Inside a ratchet plier, two switch leads have to pass beneath moving steel parts without being caught.

Datum: handle pivot; x along the handle; heights from the inner face of the rear plate (mm).

- Two leads, Ø0.6 each, come from the switch at about (67, 7) and go on to a groove in a swivelling block at (49.5, 20.9).
- A toothed rack and a pawl move overhead, with their undersides at height 2.58. The pawl needs a surface to rest on.
- A fixed Ø3.5 pin stands at (51.5, 3.6) and may hold the part.
- The pawl's pin is riveted at (64.7, 13.6). Its Ø3.95 journal is 0.25 off centre and is turned during setting.
- The switch body begins at x = 67.1 and reaches up to y = 3.8. An arm sweeps to radius 47.7.
- A Ø3.2 hole through the rear plate at (69.9, 12.1) must stay open: a screwdriver through it frees the pawl in an unfinished stroke.
- The leads are laid first, and the part goes on over them.
- Grease, 0 to 40 °C. 2,000 a year.

A moulded plate with a groove in its underside shuts the leads in against the steel. PA6 stands grease, insulates, and gives the pawl a smooth rest. The quantity pays for a small mould.

The plate is 2.45 mm thick, so rack and pawl run 0.13 mm above it. Its edges have 1° of draft.

The groove is 1.8 mm wide and 1.2 mm deep, enough for two 0.6 mm leads side by side. It runs from the switch to the block with bends of 2.5 mm radius at its centre line, so the leads aren't kinked.

A 3.46 mm hole presses onto the 3.5 mm pin and holds the part without a screw. The second hole is 4.55 mm, centred on the riveted axis. The eccentric journal can turn fully inside it with 0.05 mm to spare, and the hole also keeps the plate from swinging round the first pin.

The outline stays 0.8 mm from the switch body, 1 mm from the arm's sweep and 0.19 mm from the edge of the screwdriver's hole.

The model, in FreeCAD:

```python
"""Lead duct."""

from math import cos, radians, sin, tan

import FreeCAD as App
import Part
from FreeCAD import Vector


def polar(radius, angle):
    return (radius * cos(radians(angle)), radius * sin(radians(angle)))


GAP = 8.2
PIN_BODY = 3.5
GUIDE_PIN = (51.5, 3.6)
RACK_T = 3.04
PAWL_ANGLE = 12
PAWL_AT = polar(66.3, PAWL_ANGLE)
THROW = 0.25
THROW_ANGLE = 53
THROW_D = 3.95
PAWL_PLAY = 0.13
PAWL_PIN = tuple(a + b for a, b in zip(PAWL_AT, polar(-THROW, THROW_ANGLE)))
SPACER_L = (GAP - RACK_T) / 2
DUCT = [(48.6, 0.8, 2), (66.3, 0.8, 2), (66.3, 9.5, 1), (68.1, 11.3, 1.5), (68.1, 17, 3), (56, 23, 3), (50.6, 22.8, 0.5), (50.6, 8.5, 2), (48.6, 6, 2)]
DUCT_WAY, DUCT_W, DUCT_DEPTH, DUCT_T = [(67, 7), (63, 7), (55, 20.6), (50, 20.6)], 1.8, 1.2, SPACER_L - PAWL_PLAY
DRAFT = 1


def bend(before, at, after, radius, inset=0):
    """Start, middle and end of the arc that rounds a corner, moved to the left by inset."""
    before, at, after = (Vector(p[0], p[1], 0) for p in (before, at, after))
    up = Vector(0, 0, 1)
    n1 = up.cross((at - before).normalize())
    n2 = up.cross((after - at).normalize())
    side = 1 if n1.cross(n2).z > 0 else -1
    centre = at + (n1 + n2) * (side * radius / (1 + n1.dot(n2)))
    reach = side * radius - inset
    return [centre - n * reach for n in (n1, (n1 + n2).normalize(), n2)]


def outline(corners, z, inset=0):
    """A closed wire from corners (x, y, radius)."""
    count = len(corners)
    lift = Vector(0, 0, z)
    arcs = [
        [p + lift for p in bend(corners[i - 1], corners[i], corners[(i + 1) % count], corners[i][2], inset)]
        for i in range(count)
    ]
    edges = []
    last = arcs[-1][2]
    for start, middle, end in arcs:
        edges.append(Part.LineSegment(last, start).toShape())
        edges.append(Part.Arc(start, middle, end).toShape())
        last = end
    return Part.Wire(edges)


# the walls draw in towards the bottom
body = Part.makeLoft(
    [outline(DUCT, 0, DUCT_T * tan(radians(DRAFT))), outline(DUCT, DUCT_T)], True, True
)

first = bend(*DUCT_WAY[:3], 2.5)
second = bend(*DUCT_WAY[1:], 2.5)
way_line = Part.Wire([
    Part.LineSegment(Vector(*DUCT_WAY[0], 0), first[0]).toShape(),
    Part.Arc(*first).toShape(),
    Part.LineSegment(first[2], second[0]).toShape(),
    Part.Arc(*second).toShape(),
    Part.LineSegment(second[2], Vector(*DUCT_WAY[3], 0)).toShape(),
])
way = Part.Face(way_line.makeOffset2D(DUCT_W / 2)).extrude(Vector(0, 0, DUCT_DEPTH))

guide_hole = Part.makeCylinder(PIN_BODY / 2 - 0.02, DUCT_T + 2, Vector(*GUIDE_PIN, -1))
pawl_hole = Part.makeCylinder(THROW_D / 2 + THROW + 0.05, DUCT_T + 2, Vector(*PAWL_PIN, -1))

result = body.cut(way).cut(guide_hole).cut(pawl_hole)
Part.show(result)
```
